Design the floor of a chest of drawers: it spaces the two sides, carries the middle upright and holds five feet.

Take the middle of the front edge as datum. The sides' inner faces are 585 mm either way. Level with a line 7.5 mm above their lower ends, they have 5 mm holes 12 mm deep at 70 and 312 mm back, and 7.8 mm dowel holes 10 mm deep at 102 and 280 mm. The upright stands on the middle line. Its end has 2.8 mm pilots 30 mm deep at 70 and 312 mm, and 8 mm dowel holes 22 mm deep at 102 and 280 mm. It presses down with up to 750 N.

The feet are 52 mm square, centred 570 mm out at 28 and 354 mm back, and on the middle line at 260 mm. Each takes two 3.5 mm screws, 10 mm before and behind its centre, reaching 11 mm up. The back panel starts at 382 mm. The lowest drawer runner is 24 mm above the sides' lower ends. Yearly need: 20,000.

The middle upright stands over a foot, so the panel needn't carry its 750 N across the whole width. That allows 15 mm MDF, 1170 x 382 mm, sawn, bored and painted white, which stays 9 mm below the lowest runner.

Cam fittings pull the sides on. Their 15 mm bores open downwards, where nobody sees them, with centres 34 mm in from each end to suit the bolts. They are 12.2 mm deep and leave 2.8 mm of board above. Their rims clear the feet by 8.5 mm, so the cams can be turned with the feet in place. Dowel holes in the ends are 8 mm wide and 22 mm deep.

Two countersunk 4.5 mm holes on the middle line let 4 mm screws rise into the upright. The dowel holes beside them are in the upper face, 7.8 mm wide for a tight fit and 10 mm deep. The ten foot pilots are 2.5 mm wide and stop at 12 mm, 3 mm short of the upper face.

The part in FreeCAD (millimetres):

```python
"""Bottom panel, drawn upside down: its underside is on z = 0 and its upper face on z = -15."""

import FreeCAD as App
import Part
from FreeCAD import Vector

WIDTH = 1200
DEPTH = 400
BOARD = 15
THIN = 3  # back and drawer bottoms
SIDE_D = DEPTH - BOARD - THIN
INNER = WIDTH / 2 - BOARD  # from the middle to a side's inner face
CAM_Y, DOWEL_Y = (70, SIDE_D - 70), (102, SIDE_D - 102)  # behind the front edges
FOOT_SCREWS = [(0, -10), (0, 10)]
FOOT_X, FOOT_Y = 570, 28
CENTRE_FOOT_Y = 260  # under the divider, set back out of sight
FEET = [(x, y) for x in (-FOOT_X, FOOT_X) for y in (FOOT_Y, SIDE_D - FOOT_Y)] + [(0, CENTRE_FOOT_Y)]
CAM_D, CAM_BACK = 15, 34  # cam fitting 15 with bolt 34
CAM_H = 12
CAM_BORE = (CAM_D, CAM_H + 0.2)
CROSS_BORE = (8, CAM_BACK)
DOWEL_D = 8
DOWEL_FACE, DOWEL_EDGE = (DOWEL_D - 0.2, 10), (DOWEL_D, 22)  # a dowel is tapped tight into the face, and is a push fit in the edge
FOOT_PILOT = (2.5, 12)
CLEAR_D, SINK_D = 4.5, 8  # clearance and countersink for screws 4
BOTTOM_CAMS = [(s * (INNER - CAM_BACK), y) for s in (-1, 1) for y in CAM_Y]
FOOT_PILOTS = [(x + u, y + v) for x, y in FEET for u, v in FOOT_SCREWS]

DOWN = Vector(0, 0, -1)


def edge_bores(side, ys, size):
    """Bores into the left (-1) or right (1) edge, at mid-thickness."""
    return [
        Part.makeCylinder(size[0] / 2, size[1], Vector(side * INNER, y, -BOARD / 2), Vector(-side, 0, 0))
        for y in ys
    ]


panel = Part.makeBox(2 * INNER, SIDE_D, BOARD, Vector(-INNER, 0, -BOARD))

bores = [Part.makeCylinder(CAM_BORE[0] / 2, CAM_BORE[1], Vector(x, y, 0), DOWN) for x, y in BOTTOM_CAMS]
bores += [Part.makeCylinder(FOOT_PILOT[0] / 2, FOOT_PILOT[1], Vector(x, y, 0), DOWN) for x, y in FOOT_PILOTS]
for y in CAM_Y:
    bores.append(Part.makeCylinder(CLEAR_D / 2, BOARD, Vector(0, y, 0), DOWN))
    bores.append(Part.makeCone(SINK_D / 2, 0, SINK_D / 2, Vector(0, y, 0), DOWN))

for s in (-1, 1):
    bores += edge_bores(s, CAM_Y, CROSS_BORE)
    bores += edge_bores(s, DOWEL_Y, DOWEL_EDGE)

# dowel holes in the upper face, for the upright
bores += [Part.makeCylinder(DOWEL_FACE[0] / 2, DOWEL_FACE[1], Vector(0, y, -BOARD)) for y in DOWEL_Y]

for bore in bores:
    panel = panel.cut(bore)

result = panel.removeSplitter()
Part.show(result)
```
